Please design the front cover of a guard switch. It closes the electrics to IP67 and carries the manual release.

Heights run from the lower end, depths from the body's front face. That face is 42 x 165 mm and narrows to 33 between heights 156.5 and 163. Its opening is 36 wide, from 13.5 to 146.5, and passes inside the side screws. Pilot holes of 2.4 lie on the centreline at 5 and 156, and 17.8 to each side at 87. M5 cap screws at ±15, heights 6 and 154, are tightened from the front after closing.

A rubber gasket, 1.3 wide and 2.3 high, runs 1 mm outside the opening.

The release dial sits at height 87: disc 13.5 x 2, stem tapering from 8.1 to 7.7 with an 8 x 1.5 O-ring, crank starting 13.1 behind the face and loaded with 18 N. A 50° lug behind the disc must stop it after 190°. A 2.9 tapping screw, 8.3 to its right, blocks it.

A circuit board's front lies 2.9 behind the face; hold its foot, at height 94.5 to 98, from tipping forward. 30,000 a year.

The cover must seal, bear a loaded stem and insulate 24 V parts. A flame-retardant glass-filled polyamide moulding does all three in one piece, from a mould that simply opens front to back.

The gasket's groove is 1.8 deep, which squeezes the 2.3 mm rubber by 22%. The two side screws press the gasket's long sides at mid-height; the end screws alone stand 151 mm apart.

The crank works well behind the face, so a boss carries the stem to 11 mm behind it, close to the load. The bore narrows with the stem, from 8.2 to 7.9, with the O-ring's seat at its front end. A recess of 240° takes the 50° lug and leaves 190° of turn.

A rib 2 mm wide ends 0.1 mm in front of the board's foot. Holes of at least 8.9 let the 8.5 mm heads of the M5 screws through. The face is 10 mm forward, bevelled to both sides and hollowed behind.

The part in CadQuery (millimetres):

```python
"""Cover. Heights are z; the body's front face lies at y = -18.5, and +y runs back into the body."""

import math

import cadquery as cq

DRAFT, FULL_DRAFT = 0.6, 1
WIDTH, LENGTH, WALL = 42, 165, 3
SEAM = -18.5
BEVEL = -25.5
FRONT = -28.5
FLAT_W = 18
TOP_W, SHOULDER_Z, NECK_Z, FOOT_R = 33, 156.5, 163, 3
MOUNTS = [(x, z) for x in (-15, 15) for z in (6, 154)]
MOUNT_BORE = 9
DIAL_Z = 87
END_SCREWS, END_SEAT = [(0, 5), (0, 156)], -26
SIDE_SCREWS, SIDE_SEAT = [(-17.8, DIAL_Z), (17.8, DIAL_Z)], -23.7
SCREW_BORE = 6.4
SCREW_HOLE = 3.2
PILOT = 2.4
ROOM_Z0 = 13.5
ROOM_Z1 = 146.5
GASKET_AT = 1
GROOVE_W = 2
GROOVE_H = 1.8
DIAL_D = 13.5
DIAL_T = 2
DOT_AT = 16.5
SECURITY_X = 8.3
STEM_D = 8
BOSS_END = -7.5
DIAL_TURN, HUB_L, DIAL_LUG = 190, 1.5, (260, 310)  # its lug stops the dial past dead centre
DIAL_SEAT = FRONT + DIAL_T
BOARD_Y = -14
BOARD_T = 1.6
BOARD_Z0 = 94.5


def along_y(sketch, y0, y1, draft=DRAFT):
    """The sketch (x, z) at y0, narrowing towards y1."""
    solid = cq.Workplane("XZ", origin=(0, y0, 0)).placeSketch(sketch).extrude(abs(y1 - y0), taper=draft)
    return solid if y1 < y0 else solid.mirror("XZ", (0, y0, 0))


def rounds(places, d):
    return cq.Sketch().push(places).circle(d / 2)


def panes(*spans, r=0.5):
    """Rounded rectangles (x0, x1, y0, y1), each with its mirror image in x."""
    sketch = cq.Sketch()
    for x0, x1, y0, y1 in spans:
        places = {(side * (x0 + x1) / 2, (y0 + y1) / 2) for side in (-1, 1)}
        sketch.push(sorted(places)).rect(x1 - x0, y1 - y0)
    return sketch.reset().vertices().fillet(r).reset()


def sector(r, start, end, y0, y1):
    """A sector about the dial's axis, from y0 back to y1."""
    angles = [math.radians(a) for a in (start, (start + end) / 2, end)]
    first, middle, last = [(r * math.cos(a), r * math.sin(a)) for a in angles]
    return (
        cq.Workplane("XZ", origin=(0, y0, DIAL_Z))
        .lineTo(*first)
        .threePointArc(middle, last)
        .close()
        .extrude(y0 - y1)
    )


def housing_outline(top):
    side = [(WIDTH / 2, 0), (WIDTH / 2, SHOULDER_Z), (TOP_W / 2, NECK_Z), (TOP_W / 2, top)]
    outline = cq.Sketch().polygon([*side, *[(-x, z) for x, z in side[::-1]], side[0]])
    for z, radius in ((0, FOOT_R), (SHOULDER_Z, 4), (NECK_Z, 2)):
        level = cq.selectors.BoxSelector((-WIDTH, z - 0.01, -1), (WIDTH, z + 0.01, 1))
        outline.reset().vertices(level).fillet(radius)
    return outline.reset()


def room_outline(grow=0):
    """The sealed room, which passes inside the side screws"""
    half = WIDTH / 2 - WALL + grow
    return (
        panes((-half, half, ROOM_Z0 - grow, ROOM_Z1 + grow), r=2 + grow)
        .push(SIDE_SCREWS)
        .circle(9.4 / 2 - grow, mode="s")
        .reset()
        .clean()
        .vertices()
        .filter(lambda v: abs(v.Center().y - DIAL_Z) < 8 and abs(v.Center().x) > half - 0.01)
        .fillet(2 + grow)
        .reset()
    )


def seal_path(width):
    """The gasket's groove, sunk into the seam"""
    outer = along_y(room_outline(GASKET_AT + width / 2), SEAM, SEAM - GROOVE_H, 0)
    return outer.cut(along_y(room_outline(GASKET_AT - width / 2), SEAM, SEAM - GROOVE_H, 0))


def end_pockets(mount_boss, screw_boss):
    """What is hollow above and below the sealed room, round the bosses of these diameters"""
    half = TOP_W / 2 - 2.3
    levels = (2.5, ROOM_Z0 - WALL, ROOM_Z1 + WALL)
    outline = (
        panes((-WIDTH, WIDTH, 2.5, ROOM_Z0 - WALL), (-WIDTH, WIDTH, ROOM_Z1 + WALL, LENGTH), r=0.8)
        .push(MOUNTS)
        .circle(mount_boss / 2, mode="s")
        .push(END_SCREWS[:1])
        .circle(screw_boss / 2, mode="s")
        .reset()
        .clean()
        .vertices()
        .filter(lambda v: abs(v.Center().x) < WIDTH / 2 and min(abs(v.Center().y - z) for z in levels) < 0.01)
        .fillet(0.5)
        .reset()
    )
    # the upper screw's boss stands free in its pocket and widens towards the face
    boss_foot = screw_boss + 2 * (SEAM - FRONT) * math.tan(math.radians(FULL_DRAFT))
    return (
        along_y(outline, SEAM, FRONT, FULL_DRAFT)
        .intersect(along_y(panes((-half, half, 0, LENGTH - 2.3), r=0.8), SEAM, FRONT, FULL_DRAFT))
        .cut(along_y(rounds(END_SCREWS[1:], boss_foot), FRONT, SEAM, FULL_DRAFT))
    )


def bevelled(inset):
    """All that lies behind the cover's flat and its two bevels, less inset."""
    slope = (BEVEL - FRONT) / (WIDTH / 2 - FLAT_W / 2)
    side = [(FLAT_W / 2, FRONT + inset), (WIDTH / 2 + 2, BEVEL + 2 * slope + inset), (WIDTH / 2 + 2, SEAM)]
    return cq.Workplane("XY").polyline([*side, *[(-x, y) for x, y in side[::-1]]]).close().extrude(LENGTH)


def dial_marks():
    """A shut padlock below the dial, an open one above, and the arrow that the dial is turned through."""
    marks = (
        cq.Sketch()
        .push([(0, DIAL_Z)])
        .circle(10.2)
        .circle(9, mode="s")
        .push([(-13, DIAL_Z)])
        .rect(14, 13, mode="i")
    )
    for way, lift in ((-1, 0), (1, 0.8)):
        at = math.radians(180 - way * 43)
        x, z = 9.6 * math.cos(at), DIAL_Z + 9.6 * math.sin(at)
        corners = [at + math.radians(turn - way * 90) for turn in (0, 120, 240)]
        head = [(x + 1.6 * math.cos(a), z + 1.6 * math.sin(a)) for a in corners]
        marks.reset().polygon([*head, head[0]])
        marks.push([(0, DIAL_Z + way * 10)]).rect(4, 3)
        marks.push([(0, DIAL_Z + way * (12 + lift))]).circle(1.8).circle(0.9, mode="s")
    return marks.reset().clean()


def make_cover():
    cover = along_y(housing_outline(LENGTH), SEAM, FRONT, FULL_DRAFT).intersect(bevelled(0))
    cover = (
        cover.edges("|Z")
        .filter(lambda e: e.Length() > 100 and abs(e.Center().x) > TOP_W / 2 - 1 and e.Center().y < SEAM - 1)
        .fillet(0.6)
    )

    # the hollow behind the face
    hollow = (
        along_y(room_outline(-1), SEAM, FRONT, FULL_DRAFT)
        .union(end_pockets(MOUNT_BORE + 3, SCREW_BORE + 2))
        .intersect(bevelled(2.5))
        .cut(along_y(rounds([(0, DIAL_Z)], DIAL_D + 5), FRONT, DIAL_SEAT + HUB_L + 2, FULL_DRAFT))
        .cut(along_y(rounds([(0, DIAL_Z)], STEM_D + 6.5), FRONT, SEAM - 2, FULL_DRAFT))
        .cut(along_y(panes((-7, 7, DIAL_Z - 3.6, DIAL_Z + 3.6)), FRONT, SEAM, FULL_DRAFT).translate((9, 0, 0)))
    )
    cover = cover.cut(hollow)

    # bears the stem up to its crank
    cover = cover.union(along_y(rounds([(0, DIAL_Z)], STEM_D + 4.2), FRONT, BOSS_END, FULL_DRAFT))
    # holds the board's foot down
    cover = cover.union(along_y(panes((-1, 1, DIAL_Z + 7, BOARD_Z0 + 4)), FRONT + 1, BOARD_Y - BOARD_T - 0.1))

    cover = cover.cut(seal_path(GROOVE_W))
    cover = cover.cut(along_y(rounds(MOUNTS, MOUNT_BORE + 0.3), FRONT, SEAM, FULL_DRAFT))
    cover = cover.cut(along_y(rounds(END_SCREWS, SCREW_BORE), FRONT, END_SEAT, FULL_DRAFT))
    side_seats = panes(
        (SIDE_SCREWS[1][0] - SCREW_BORE / 2, WIDTH, DIAL_Z - SCREW_BORE / 2, DIAL_Z + SCREW_BORE / 2), r=3.1
    )
    cover = cover.cut(along_y(side_seats, FRONT, SIDE_SEAT, FULL_DRAFT))
    for places, d, y in (
        (END_SCREWS + SIDE_SCREWS, SCREW_HOLE, SEAM),
        ([(0, DIAL_Z)], DIAL_D + 0.5, DIAL_SEAT),
        ([(0, DIAL_Z)], STEM_D + 2.4, DIAL_SEAT + HUB_L + 2),  # for the dial's O-ring
        ([(SECURITY_X, DIAL_Z)], 6, DIAL_SEAT),
        ([(SECURITY_X, DIAL_Z)], PILOT, SEAM - 1),
        ([(0, DIAL_Z - DOT_AT), (0, DIAL_Z + DOT_AT)], 2.4, FRONT + 1.2),
    ):
        cover = cover.cut(along_y(rounds(places, d), FRONT, y, 0))
    cover = cover.cut(
        sector(DIAL_D / 2 + 0.25, DIAL_LUG[0] - DIAL_TURN, DIAL_LUG[1], FRONT, DIAL_SEAT + HUB_L + 0.1)
    )
    cover = cover.cut(along_y(rounds([(0, DIAL_Z)], STEM_D + 0.3), DIAL_SEAT, BOSS_END))
    return cover.cut(along_y(dial_marks(), FRONT, FRONT + 0.5, 0))


result = make_cover()
```
